- Holds the battery of a research robot in its bay. One rail closes each side, at the rear; the right one comes off at every battery change.
- Datum: the torso's middle plane, from which depths count backward, and the torso's lower edge, from which heights count.
- It lies on the side of the back plate's rib, which runs from 47 to 57 mm deep. The rib has M4 threads at 52 mm deep, at heights of 18, 58.5 and 99 mm.
- The battery's main body reaches 42 mm deep and sticks out past the rail on both sides. Its raised back, from 42 to 46.5 mm deep, ends just inside the rail and must be stopped by it.
- The battery weighs 3.4 kg and slides out sideways. The robot may fall on its side.
- Hands touch the rail often.
- 80 a year.

The rail has to catch the battery's raised back without touching its main body. That fixes its inner edge between 42 and 46.5 mm: at 42.5 mm it clears the body by 0.5 mm and covers 4 mm of the raised back. The outer edge stops at 56.5 mm, just inside the plate's rear face. The rail is therefore 14 mm wide.

It is 102 mm long, so it passes all three threads with 9 to 12 mm to spare. Three M4 screws in 4.5 mm holes are quick to undo. They hold far more than the battery's 33 N, and leave a reserve for a fall.

A flat strip of 3 mm 6061-T6 does all this, so the laser cuts outline and holes in one pass and nothing is bent. Tumbling takes the edge off for bare hands, and white paint finishes it. Being flat, with plain holes, the same rail fits both sides.

The model, in CadQuery:

```python
"""Rear rail."""

import cadquery as cq

CLEAR = {2: 2.4, 2.5: 2.9, 3: 3.4, 4: 4.5, 5: 5.5, 6: 6.6}
TORSO_Y = 57
CHEST_RIB = 10
RAIL_SCREWS = [18 + 13.5 * k for k in range(7)]
RAIL_Z = (9, 111)
RAIL_T = 3
REAR_RAIL_W = 14

y = TORSO_Y - 0.5
rail = (
    cq.Workplane("YZ")
    .moveTo(y - REAR_RAIL_W / 2, (RAIL_Z[0] + RAIL_Z[1]) / 2)
    .rect(REAR_RAIL_W, RAIL_Z[1] - RAIL_Z[0])
    .extrude(RAIL_T / 2, both=True)
    .edges("|X and >Y")
    .fillet(2)
    .edges("|X and <Y and <Z")
    .chamfer(7)
    .edges("|X and <Y and >Z")
    .fillet(3)
    .faces(">X")
    .workplane(origin=(0, 0, 0))
    .pushPoints([(TORSO_Y - CHEST_RIB / 2, z) for z in RAIL_SCREWS[::3]])
    .hole(CLEAR[4])
)

result = rail
```
